The blade servo's lead crosses a bar on its way to a circuit board, where its plug holds only by the spring of its contacts. A snag must not pull that plug out. Design a holder for the lead.

Origin: centre of a 4.3 mm hole in the bar, on its top face; x along the bar, y to the rear. The bar is flat aluminium, 12 mm wide (y = ±6) and 4 mm thick, with its underside free for a nut. It has further 4.3 mm holes at x = -16, -8 and 8, all open. The lead is three cores side by side, 3.9 mm wide and 1.3 mm high, and crosses the bar from front to rear at x = 7. Neighbouring screw heads leave x = -20 to 16 free.

With one screw, the holder must not swing round. The lead must come out again for repairs. Ten a year, indoors, in dust.

One screw and no swinging means that the bar's edge or another of its holes has to help. Here it is the edge. The clamp is a saddle of 20 × 18 × 8 mm with a lip that hangs 3 mm down in front of the bar, 0.3 mm from it. If the lead tugs, the lip meets the edge and the saddle stays square.

The lead runs in a groove under the saddle, 4.6 mm wide and 1.0 mm high. That is 0.3 mm lower than the lead, so tightening the screw squeezes the insulation and grips it. The bar's hole at x = 8 lies under the lead and takes up to 4.3 mm of the grip, which leaves at least 7.7 of 12 mm. Its rim must be deburred before the lead is clamped, or it may cut the insulation. The groove continues down through the lip, which lets the lead leave toward the front without a sharp turn under it.

PA12 printed in powder needs no tool for ten pieces and does not cut the insulation as a sheet-metal edge might. The top edges are rounded to 2 mm. The wall beside the groove is only 0.7 mm thick, but it carries little load.

CAD program (OpenSCAD, mm):

```openscad
// Lead clamp. A saddle that holds the servo's lead on the cross bar; its lip hangs over the bar's front edge.

$fn = 96;

M4_HOLE = 4.3;
BAR_W = 12;
CLAMP = [20, 18, 8];
CLAMP_LIP = 3;
CLAMP_WAY = [4.6, 1];
CLAMP_WAY_X = 7;
FILLET = 2;
eps = 0.01;

width = CLAMP[0];
length = CLAMP[1];
height = CLAMP[2];
front = BAR_W / 2 - length;
lip = -BAR_W / 2 - 0.3;

// An upright outline with its two top corners rounded.
module rounded_top(w) {
    hull() {
        translate([-w / 2, -height])
            square([w, height]);
        for (side = [-1, 1])
            translate([side * (w / 2 - FILLET), height - FILLET])
                circle(r = FILLET);
    }
}

module side_profile() {
    intersection() {
        polygon([
            [front, -CLAMP_LIP], [lip, -CLAMP_LIP], [lip, 0],
            [BAR_W / 2, 0], [BAR_W / 2, height], [front, height]
        ]);
        translate([front + length / 2, 0])
            rounded_top(length);
    }
}

module body() {
    intersection() {
        rotate([90, 0, 90])
            linear_extrude(height = width + 2, center = true)
                side_profile();
        rotate([90, 0, 0])
            linear_extrude(height = 2 * length, center = true)
                rounded_top(width);
    }
}

difference() {
    body();
    translate([CLAMP_WAY_X - CLAMP_WAY[0] / 2, -length, CLAMP_WAY[1] - height])
        cube([CLAMP_WAY[0], 2 * length, height]);
    translate([0, 0, -eps])
        cylinder(r = M4_HOLE / 2 + 0.1, h = height + 2 * eps);
}
```
